We need a small guide for the pull line of a body-powered gripper. Four sit along each prosthesis, one on each cuff, so 200 a year.

The cuff is soft webbing, 1.5 mm thick and 24 mm wide along the arm, and the guide is fixed to its outer face. The line is 0.6 mm thick and runs along the arm, 2 mm above that face. Where it crosses the elbow it runs in a 2 mm sheath, which must butt against a guide at each end and not pull through. The sheath pushes on the guide with about the line's own pull, 45 N. Any guide may stand at any of the four places, with the sheath in either end.

A buckle begins 20 mm to one side of the line and the cuff's stiff bar 6 mm to the other, and clothing slides over the top, so keep within 6 mm of height. Expect sweat, and constant small movements of the line.

Soft webbing offers nothing to screw into, so the guide has a flange and is sewn on through two 2 mm holes, 5 mm apart. The flange is 1.2 mm thick and reaches 9 mm toward the buckle, well short of it.

The line runs through a 1.4 mm hole, 2 mm up. From each end a 2.2 mm seat goes in 4 mm for the sheath, leaving a 3 mm length of the small hole in the middle as the stop. The sheath's end bears on a ring from 1.4 to 2 mm across, 1.6 mm², so 45 N gives 28 MPa in compression. Both ends are alike, so the sheath may come from either side. The flange must point to the buckle, though: turned round, it would run into the bar.

The body is 11 mm long, 4.6 mm wide and 4.2 mm high. Its top edges are rounded along the arm. Those across its two ends are rounded too, by 0.5 mm, and the round runs on down the sides: square ends would catch a sleeve pulled along the arm. At the ends that leaves 0.6 mm of the 1.1 mm above each seat. The guide is printed in solid PETG, flange down, in 0.1 mm layers so that the small bores come out clean.

CAD program (build123d, mm):

```python
"""Line guide. The gripper's line runs through it, and the sheath that spans the elbow butts in either end."""

from build123d import *

FLANGE_L, FLANGE_T, STITCH_HOLE, STITCH_AT, STITCH_PITCH = 9, 1.2, 2, 6, 5  # the guide is sewn on by its flange
SHEATH_D = 2
LINE_ABOVE = 2
LINE_EYE = (11, 4.6, 4.2)
LINE_HOLE = 1.4
SHEATH_SEAT = 4
END_ROUND = 0.5  # lets a sleeve slide over the ends


def line_eye(length, sunk):
    """A guide for the gripper's line, standing on z = 0."""
    _, width, height = LINE_EYE
    with BuildPart() as eye:
        with BuildSketch(Plane.YZ) as section:
            with Locations((0, -sunk)):
                Rectangle(width, height + sunk, align=(Align.CENTER, Align.MIN))
            fillet(section.vertices().group_by(Axis.Y)[-1], 1.5)
            with Locations((0, LINE_ABOVE)):
                Circle(LINE_HOLE / 2, mode=Mode.SUBTRACT)
        extrude(amount=length / 2, both=True)
    return eye.part


length = LINE_EYE[0]
with BuildPart() as guide:
    add(line_eye(length, 0))
    fillet(guide.edges().filter_by(Axis.Y).group_by(Axis.Z)[-1], END_ROUND)  # runs on over the shoulders and down the sides
    with BuildSketch() as flange:
        Rectangle(length, FLANGE_L, align=(Align.CENTER, Align.MIN))
        fillet(flange.vertices().group_by(Axis.Y)[-1], 2)
        with Locations((0, STITCH_AT)), GridLocations(STITCH_PITCH, 0, 2, 1):
            Circle(STITCH_HOLE / 2, mode=Mode.SUBTRACT)
    extrude(amount=FLANGE_T)
    with Locations(*[(side * (length - SHEATH_SEAT) / 2, 0, LINE_ABOVE) for side in (1, -1)]):
        Cylinder(SHEATH_D / 2 + 0.1, SHEATH_SEAT, rotation=(0, 90, 0), mode=Mode.SUBTRACT)

result = guide.part
```
